A ball bearing at the rear of a servo motor locates the shaft, and something must hold its outer ring in the shield. Take the shield's rear deck as zero, with heights counted rearward.

The bearing is 52 across and stands 0.15 above the deck. Its outer ring shows from 43.4 outward; nothing else of it may be touched. A lock nut 38 across turns in the middle, and its socket must get in. Three M4 threads, 10.5 deep, lie on a 66 circle at 90, 210 and 330°.

Four M5 screw heads, 8.5 across, stand on a 76 circle at 45, 135, 225 and 315°. An encoder's arm passes 9.6 above the deck; its two feet, 14 wide, stand on the deck at 0 and 180°, from 34 off the axis outward. A spring and the rotor's weight push the ring rearward with up to 300 N. The place is dry and warm. 3,000 a year.

A flat ring does this, so it is laser cut from 3 mm S355 and zinc plated. Steel of that thickness stays stiff between three screws; 300 N is only 100 N a screw.

The bore is 46. It clears the inner edge of the outer ring, so the plate presses on that ring alone, and it leaves 4 all round the lock nut for its socket. Since the bearing stands 0.15 proud, the plate meets the ring before the deck, and the screws clamp it.

The ring is 62 across, which keeps it 2.7 from the M5 heads and 3 from the arm's feet. Only at its own screws does it grow ears, 11 across. They pass the nearest M5 heads by 0.8. Fillets of 3 join the ears to the ring. Plate and M4 heads together end about 7.2 above the deck, under the encoder's arm.

The part in FreeCAD (millimetres):

```python
"""Bearing keeper. Locks the rear bearing's outer ring.

Z runs rearward from the face that presses on the ring, 0.15 above the deck.
"""

import FreeCAD as App
import Part
from FreeCAD import Vector
from math import acos, cos, degrees, radians, sin

CLEAR = {3: 3.4, 4: 4.5, 5: 5.5, 6: 6.6}
KEEPER_D = 62
KEEPER_THICK = 3
KEEPER_EAR_D = 11
KEEPER_CIRCLE = 66
KEEPER_ANGLES = (90, 210, 330)
KEEPER_FILLET = 3
REAR_SHOULDER_D = 46  # shield and keeper bear on the outer ring only


def polar(radius, angle):
    return Vector(radius * cos(radians(angle)), radius * sin(radians(angle)), 0)


def on_circle(diameter, angles):
    return [polar(diameter / 2, a) for a in angles]


def fillet_arc(centre, start, end):
    middle = centre + (start + end - centre * 2).normalize() * KEEPER_FILLET
    return Part.Arc(start, middle, end).toShape()


KEEPER_SCREWS = on_circle(KEEPER_CIRCLE, KEEPER_ANGLES)

# The fillet centres lie at these distances from the disc and ear centres
disc_r = KEEPER_D / 2
ear_r = KEEPER_EAR_D / 2
screw_r = KEEPER_CIRCLE / 2
from_disc = disc_r + KEEPER_FILLET
from_ear = ear_r + KEEPER_FILLET
spread = degrees(acos((from_disc**2 + screw_r**2 - from_ear**2) / (2 * from_disc * screw_r)))
pitch = 360 / len(KEEPER_ANGLES)

# Outline, counterclockwise: fillet, ear, fillet, disc
edges = []
for angle, screw in zip(KEEPER_ANGLES, KEEPER_SCREWS):
    c1 = polar(from_disc, angle - spread)
    c2 = polar(from_disc, angle + spread)
    ear_start = screw + (c1 - screw) * (ear_r / from_ear)
    ear_end = screw + (c2 - screw) * (ear_r / from_ear)
    disc_start = polar(disc_r, angle + spread)
    edges += [
        fillet_arc(c1, polar(disc_r, angle - spread), ear_start),
        Part.Arc(ear_start, polar(screw_r + ear_r, angle), ear_end).toShape(),
        fillet_arc(c2, ear_end, disc_start),
        Part.Arc(disc_start, polar(disc_r, angle + pitch / 2), polar(disc_r, angle + pitch - spread)).toShape(),
    ]

plate = Part.Face(Part.Wire(edges))
keeper = plate.extrude(Vector(0, 0, KEEPER_THICK))

keeper = keeper.cut(Part.makeCylinder(REAR_SHOULDER_D / 2, KEEPER_THICK + 2, Vector(0, 0, -1)))
for screw in KEEPER_SCREWS:
    keeper = keeper.cut(Part.makeCylinder(CLEAR[4] / 2, KEEPER_THICK + 2, screw - Vector(0, 0, 1)))

result = keeper
Part.show(result)
```
